- The cage carries the induced current in the rotor of a two-pole motor for a conveyor drum.
- Datum: the rotor core's two end faces, 50 mm apart.
- Core: 33.5 mm outside, ground after the cage is in. It has 17 closed slots, skewed 20° from end to end. Each is 1.6 mm wide at 10 mm radius and 3.8 mm at 15.9, with 0.7 mm corners: 15.7 mm².
- Shaft: a 13.5 mm collar stands against one end of the core.
- Room at the ends: a standing cover with a 34.2 mm bore; bearing bosses 7 mm from one end face and 7.5 mm from the other.
- Wanted: 0.27 Nm at 2,720 rpm, in oil.
- Our foundry runs a single general-purpose alloy. Tell us plainly if that costs performance.
- 3,000 a year.

Closed, skewed slots can't take loose bars, so bars and end rings are die cast in one shot through the core, here in the foundry's A380.

The end rings must not choke the bars. With 17 bars and two poles, a ring carries 1 / (2 x sin(180° / 17)) = 2.7 times the current of one bar. At 6 mm thick, from 15 to 32.8 mm in diameter, its section is about 51 mm², or 3.3 times a bar's.

Six millimetres also leaves 1 mm to the nearer bearing boss. The 32.8 mm outside lies 0.35 mm below the core's, so the grinding wheel doesn't touch it, and the 15 mm bore clears the shaft's collar. Both rings have 3° of draft.

The speed is missed in this alloy. A380 conducts poorly, and I estimate 2,300 rpm instead of 2,720. I recommend buying the cage cast in rotor aluminium, Al 99.7, which should reach it; that is still to be tested.

CAD program (CadQuery, mm):

```python
"""Rotor cage."""

from math import pi, radians, tan
import cadquery as cq

BOSS_DRAFT = 3
STACK = 50
BARS, ROTOR_TOOTH, BAR_FOOT, BAR_TOP, BAR_R, SKEW = 17, 2.1, 10, 15.9, 0.7, 20
END_RING_BORE, END_RING_D, END_RING_W = 15, 32.8, 6


def half_section(*points):
    """The half section of a round piece, from (diameter, z) corners."""
    return [(d / 2, z) for d, z in points]


def make_bar():  # between parallel-sided teeth
    side = [(x, x * tan(pi / BARS) - ROTOR_TOOTH / 2) for x in (BAR_FOOT, BAR_TOP)]
    corners = [(x, -y) for x, y in side] + side[::-1]
    slot = cq.Sketch().polygon(corners + corners[:1]).vertices().fillet(BAR_R)
    return cq.Workplane("XY").placeSketch(slot).twistExtrude(STACK, SKEW)


def make_end_rings():
    lean = 2 * END_RING_W * tan(radians(BOSS_DRAFT))
    rings = cq.Workplane("XZ")
    for z, h in (0, -END_RING_W), (STACK, END_RING_W):
        rings = rings.polyline(
            half_section(
                (END_RING_BORE, z),
                (END_RING_D, z),
                (END_RING_D - lean, z + h),
                (END_RING_BORE + lean, z + h),
            )
        ).close()
    return rings.revolve(360, (0, 0, 0), (0, 1, 0))


cage = make_end_rings()
bar = make_bar()
for k in range(BARS):
    cage = cage.union(bar.rotate((0, 0, 0), (0, 0, 1), 360 * k / BARS))

result = cage
```
